A vacuum hose runs up the outside of a robot's upper arm, and this part guides it there.

- Arm: a painted aluminium tube, 127 mm outside.
- Hose: 22 mm outside, parallel to the arm, its centre 25 mm off the tube's surface. It must slide lengthwise as the joints bend.
- The part covers one half of the tube's girth. A separate 4 mm thick liner covers the other half.
- A stainless worm-drive clip, 12 mm wide and 0.8 mm thick, goes round both and draws them onto the tube.
- The load is the hose's own weight and its drag when the arm moves.
- It must not wear the hose or scratch the paint.
- We need 400 a year, two for each robot.

A half ring with an eye on a neck, and a passage for the clip through that neck, would need a tool with side slides. At 400 a year I print it in PA12 powder, which is tough, slides well on the hose and doesn't scratch paint.

The half ring is 4 mm thick and 22 mm wide. It stops 1.5 mm short of the middle, so the clip can tighten before the halves meet. A groove 12.6 mm wide and 1.5 mm deep keeps the clip in place. It carries on through the neck as a slot, so the clip runs unbroken under the eye and presses directly where the hose pulls. Beside the slot the neck keeps 4.7 mm on each side, 18 mm across.

The eye is a closed ring with a 4 mm wall. Its 23 mm hole leaves the hose 0.5 mm all round to slide. Square rims would wear the hose where it slides and bends away toward the joints, so both rims of that hole have a 2 mm radius; that still leaves 18 mm of plain bore.

The part in OpenSCAD (millimetres):

```openscad
// Upper hose eye. Half a liner under a hose band, on the +x side; one half carries the hose's eye.

$fn = 192;

HOSE_D = 22;
UPPER_D = 127;
SADDLE_W = 22;
SADDLE_T = 4;
SADDLE_SPLIT = 3;
CLIP_W = 12;
EYE_OFF = 25;
EYE_WALL = 4;
EYE_ROUND = 2;  // on both rims of the eye's hole, so that they don't wear the hose

d = UPPER_D;
r = d / 2;
groove = CLIP_W / 2 + 0.3;
eps = 0.01;

module ring(outer, inner, z0, z1) {
    rotate_extrude()
        translate([inner / 2, z0])
            square([(outer - inner) / 2, z1 - z0]);
}

module half_saddle() {
    size = d + 2 * SADDLE_T + 2;
    intersection() {
        ring(d + 2 * SADDLE_T, d, -SADDLE_W / 2, SADDLE_W / 2);
        translate([SADDLE_SPLIT / 2, -size / 2, -SADDLE_W / 2 - 1])
            cube([size, size, SADDLE_W + 2]);
    }
}

module eye() {
    translate([0, 0, -SADDLE_W / 2])
        linear_extrude(SADDLE_W) {
            translate([r + EYE_OFF, 0])
                circle(HOSE_D / 2 + EYE_WALL + 0.5);
            translate([r + EYE_OFF / 2 + 0.5, 0])
                square([EYE_OFF - 1, 18], center = true);
        }
}

// The hose's hole, flared at both rims by the rounding
module eye_hole() {
    hole_r = HOSE_D / 2 + 0.5;
    rim_r = hole_r + EYE_ROUND;
    h = SADDLE_W / 2;
    step = 3.75;
    rotate_extrude()
        polygon(concat(
            [[0, -h - eps], [rim_r, -h - eps]],
            [for (a = [-90:step:0]) [rim_r - EYE_ROUND * cos(a), -h + EYE_ROUND + EYE_ROUND * sin(a)]],
            [for (a = [0:step:90]) [rim_r - EYE_ROUND * cos(a), h - EYE_ROUND + EYE_ROUND * sin(a)]],
            [[rim_r, h + eps], [0, h + eps]]
        ));
}

difference() {
    union() {
        half_saddle();
        eye();
    }
    translate([r + EYE_OFF, 0, 0])
        eye_hole();
    ring(d + 2 * SADDLE_T + 2, d + 2 * SADDLE_T - 3, -groove, groove);
}
```
